A spray head hangs from a tube under a drone's arm. This part closes the head's top and joins it to the tube.

- Tube: 25 mm outside, 23 mm inside, permanently fixed in this part. Its end is the datum.
- Head housing: a round aluminium body whose top face lies 23 mm below the datum. It has three M3 threads, evenly spaced on a 51 mm circle. The head must come off for service.
- An 8 mm hose and a 4.2 mm cable come down the tube. The hose then swings out to a pipe 23 mm off centre, 34 mm below the housing's top face.
- The head weighs about 0.35 kg and is jolted at 5 g on landing.
- Pesticide drips over it all day.

Make 2,000 a year.

The part leads from a narrow tube to a wide housing, so it is a cone with a socket on top and a flange below. A two-part tool moulds it in glass-filled nylon, and the round, sloping top sheds liquid.

The socket is 22 mm deep. It tapers from 0.5 mm wider than the tube at its mouth to 0.06 mm at the ledge, which gives draft and room for glue. Its bond covers π x 25 x 22 = 1,730 mm2, far more than a 17 N jolt needs. The length is there to keep the head straight. A ledge of about 1.2 mm stops the tube's end and sets the head's height.

Below the ledge the inside flares to 41 mm, so the hose can start its swing without kinking. The cone's wall stays near 3 mm.

The 58 mm flange is 3 mm thick and has three clearance holes for M3. Unscrewing them frees the head while the glued joint stays untouched.

The part in CadQuery (millimetres):

```python
"""Head cap. z points up along the tube's axis; the tube's end, the datum, lies at z = -250."""

import math
import cadquery as cq

CLEAR = {3: 3.4, 4: 4.5, 5: 5.5, 6: 6.6}


def polar(r, angle):
    return r * math.cos(math.radians(angle)), r * math.sin(math.radians(angle))


DROP_D = 25
DROP_Z = (-29, -250)
HEAD_TOP, HOUSING_Z, HEAD_D, HEAD_FLANGE = -228, (-273, -320), 58, 3
HEAD_SCREWS = [polar(25.5, a) for a in (0, 120, 240)]


def turn(profile):
    """Revolves (radius, z) corners about z."""
    return cq.Workplane("XZ").polyline(profile).close().revolve(360, (0, 0, 0), (0, 1, 0))


def make_head_cap():
    fit, foot = DROP_D / 2 + 0.03, HOUSING_Z[0]
    cap = turn([(fit + 0.22, HEAD_TOP), (15.2, HEAD_TOP), (16.4, DROP_Z[1]), (22.4, foot + HEAD_FLANGE), (HEAD_D / 2 - 0.05, foot + HEAD_FLANGE), (HEAD_D / 2, foot),
                (20.5, foot), (14, DROP_Z[1] - 2.5), (11.4, DROP_Z[1] - 1.5), (11.3, DROP_Z[1]), (fit, DROP_Z[1])])
    screws = (
        cq.Workplane("XY", origin=(0, 0, foot))
        .pushPoints(HEAD_SCREWS)
        .circle(CLEAR[3] / 2)
        .extrude(HEAD_FLANGE)
    )
    return cap.cut(screws)


result = make_head_cap()
```
